A 37 kg battery module has a steel housing whose side walls wrap round to the rear. This panel closes the gap between them and also sheds heat.

- Datum: outer face, middle of the width, at the level on which the module stands; x sideways, z up.
- The side walls' rear edges are at x = ±280 mm, in 1.5 mm sheet, from z = 2 to 190. Floor and top frame meet the panel's inner face.
- M20 x 1.5 vent at (260, 100): cap 28 mm across and 8 mm high, nut inside. The building's wall is 10 mm away.
- Two M6 earth studs with flush heads, 6 mm in the panel, at (222, 56) and (252, 150).
- Cells press a heat pad, 409 x 148 mm, on the inner face; about 22 W passes.
- Load from the tiers above: 1.1 kN downward.
- Hands touch the outer top and bottom edges.
- IP65, garage or sheltered outside wall.
- Make 30,000 a year.

A flat panel does all of this. It measures 560 x 188 mm and butts against the side walls' edges. At 1.5 mm it is as thick as they are, so both faces run through flush and a laser can weld the joint tight.

Strength doesn't set the thickness: 1,100 / (560 × 1.5) = 1.3 N/mm². Nor does heat. Through 1.5 mm of steel, 22 W over 0.06 m² loses about 0.01 K.

The vent's hole is 20.3 mm, which clears its M20 thread. The vent's cap ends 6 mm from the weld, so its seal lies on flat sheet. The studs are pressed into 6 mm holes, and the coat later seals their heads.

The outer top and bottom edges are ground to 0.3 mm at 45°, because hands meet them. The upright edges stay square for the butt weld.

DC01 welds and coats well. One die stroke pierces and blanks the panel, and powder coating follows once the housing is welded.

The model, in FreeCAD:

```python
"""Module back."""

import FreeCAD as App
import Part
from FreeCAD import Vector

WIDTH = 610
PITCH = 190
SEAM = 2
WALL = 1.5
EDGE_BREAK = 0.3  # ground at 45 degrees on the housings' cut edges that a hand meets
RETURN = 25
MODULE_RIMS = [(SEAM, 0), (PITCH, 0)]  # height and inset of the panel's open outer edges; welded edges stay square
VENT_AT = (260, 100)
VENT_HOLE = 20.3
EARTH_STUDS = [(222, 56), (252, 150)]  # x and height on the panel
EARTH_STUD_D = 6


def discs(d, at):
    return [Part.makeCylinder(d / 2, WALL + 2, Vector(x, y, -1)) for x, y in at]


def back_panel(z0, z1):
    """Butt-welded between the side walls' rear edges; drawn flat, with y for the height and z inward from the outer face"""
    width = WIDTH - 2 * RETURN
    return Part.makeBox(width, z1 - z0, WALL, Vector(-width / 2, z0, 0))


def module_back_blank():
    part = back_panel(SEAM, PITCH)
    return part.cut(discs(VENT_HOLE, [VENT_AT]) + discs(EARTH_STUD_D, EARTH_STUDS))


blank = module_back_blank()
rims = MODULE_RIMS

rim_edges = [
    e for e in blank.Edges
    if any(e.CenterOfMass.distanceToPoint(Vector(0, *rim)) < 1e-4 for rim in rims)
]
result = blank.makeChamfer(EDGE_BREAK, rim_edges)
Part.show(result)
```
